A water tank slides under a robot's tail and needs 5 V at 0.1 A for its pump. Please design the fixed contact on the robot's side, one per pole. It sits on the flat end of a hollow plastic post, facing the floor. Take the post's end face as datum. The wall there is 1.6 mm thick and has two slits, each 4.1 wide and 1.2 long, whose outer ends are 11.6 apart along the sliding direction. A lead is soldered on inside the post. A sprung pin with a rounded tip 1.8 mm across comes along the line of the slits, off a plastic ramp that ends level with the post's face, and stops at the middle. Mop water splashes here, and the tank goes in and out daily. 2,000,000 a year.

One strip can be contact face, anchor and solder tag together. It is 0.4 mm phosphor bronze, 4 mm wide, stamped and bent into a staple in a progressive tool, which suits two million a year. Nickel plating protects it from mop water.

The staple measures 11.6 mm over its legs, so they pass the slits at their outer ends. Each leg stands 5 mm above the post's face. After the 1.6 mm wall, 3.4 mm is left inside for the solder joint. The legs are straight and leave 0.8 mm of each slit's length open, so they don't grip by themselves. Adhesive in the slits holds the staple in the post and keeps mop water away from the joint; the legs' ends stay free of it for the solder.

The pin arrives lengthwise and meets the plate's end, 0.4 mm proud of the face. A square edge would catch it, so both bends have an outer radius of 1.2 mm and lead the tip up onto the plate. The inner radius of 0.8 mm is twice the thickness, gentle enough for bronze.

CAD program (FreeCAD, mm):

```python
"""Tank socket."""

import FreeCAD as App
import Part
from FreeCAD import Vector

CONTACT_T, CONTACT_LEG = 0.4, 5
SOCKET_LEGS = (11.6, 4)


def round_bends(solid, z, r):
    """Rounds the edges along y at height z."""
    edges = [e for e in solid.Edges
             if abs(e.CenterOfMass.y) < 1e-4 and abs(e.CenterOfMass.z - z) < 1e-4]
    return solid.makeFillet(r, edges)


def staple_contact(length, leg_w):
    """A plate along x whose two legs are bent up; it lies under z = 0."""
    t, half, leg = CONTACT_T, length / 2, CONTACT_LEG
    corners = [(-half, leg), (-half, -t), (half, -t), (half, leg),
               (half - t, leg), (half - t, 0), (t - half, 0), (t - half, leg)]
    points = [Vector(x, -leg_w / 2, z) for x, z in corners]
    outline = Part.makePolygon(points + points[:1])
    contact = Part.Face(outline).extrude(Vector(0, leg_w, 0))
    contact = round_bends(contact, 0, 2 * t)
    return round_bends(contact, -t, 3 * t)


result = staple_contact(*SOCKET_LEGS)
Part.show(result)
```
